Insulation between the copper wires and the steel of a motor stator, one for each of 36 slots; 180,000 a year.

- Slot, measured from the motor's axis: shoulders at 41 mm, flanks that open outwards by 10 degrees in all, and a round bottom of R2.75 centred at 51 mm. The stack is 160 mm long.
- The slot opens to the bore between its shoulders. A separate closing piece covers that opening; its legs lie inside the liner and end 45.7 mm from the axis.
- The wires start to turn sideways 3.5 mm beyond each end of the stack.
- 600 V DC link, switched; winding temperature to 155 °C.
- At least 4 mm of surface path from wire to steel at the slot opening.
- It is pushed in from one end before the coils, and resin fills the gaps later. Copper needs the room, so thickness counts.

The film must stand 155 °C and the scrape of wires being drawn in. I use a class F laminate, polyester film with aramid paper on both faces, 0.25 mm thick. The film insulates and the paper takes the wear and soaks up resin. Blanks are cut on a steel-rule die and formed hot round a mandrel, so they keep the slot's U shape and don't spring open.

The U follows the slot with 0.02 mm of play, so it slides in and gives away little copper room. Its legs end 41.1 mm from the axis, just short of the shoulders. With the closing piece's legs inside them down to 45.7 mm, the path from wire to steel is 4.6 mm.

The liner is 166 mm long. That leaves a 3 mm cuff at each end, which keeps the wires off the edge of the end sheet and stops before they turn.

CAD program (CadQuery, mm):

```python
"""Slot liner."""

import math
import cadquery as cq

SHEET = 0.5
SHEETS = 320
STACK_L = SHEETS * SHEET
SLOTS = 36
SLOT = (41, 51, 2.75, 2.2)  # its shoulders and the centre of its round bottom from the axis, that radius, opening
LINER_T = 0.25
LINER_FROM = 41.1
CUFF = 3
FILM_PLAY = 0.02  # filled by the resin


def slot_room(start, centre, radius, slots):
    """A round-bottomed slot along x, whose flanks leave parallel teeth."""
    half = math.pi / slots
    touch = (centre - radius * math.sin(half), radius * math.cos(half))
    mouth = radius / math.cos(half) - (centre - start) * math.tan(half)
    return (
        cq.Workplane("XY")
        .moveTo(start, -mouth)
        .lineTo(touch[0], -touch[1])
        .threePointArc((centre + radius, 0), touch)
        .lineTo(start, mouth)
        .close()
    )


LINER_INSIDE = SLOT[2] - FILM_PLAY - LINER_T
LINER_L = STACK_L + 2 * CUFF

liner = (
    slot_room(LINER_FROM, SLOT[1], LINER_INSIDE + LINER_T, SLOTS)
    .extrude(LINER_L)
    .cut(slot_room(LINER_FROM - 1, SLOT[1], LINER_INSIDE, SLOTS).extrude(LINER_L))
)

result = liner
```
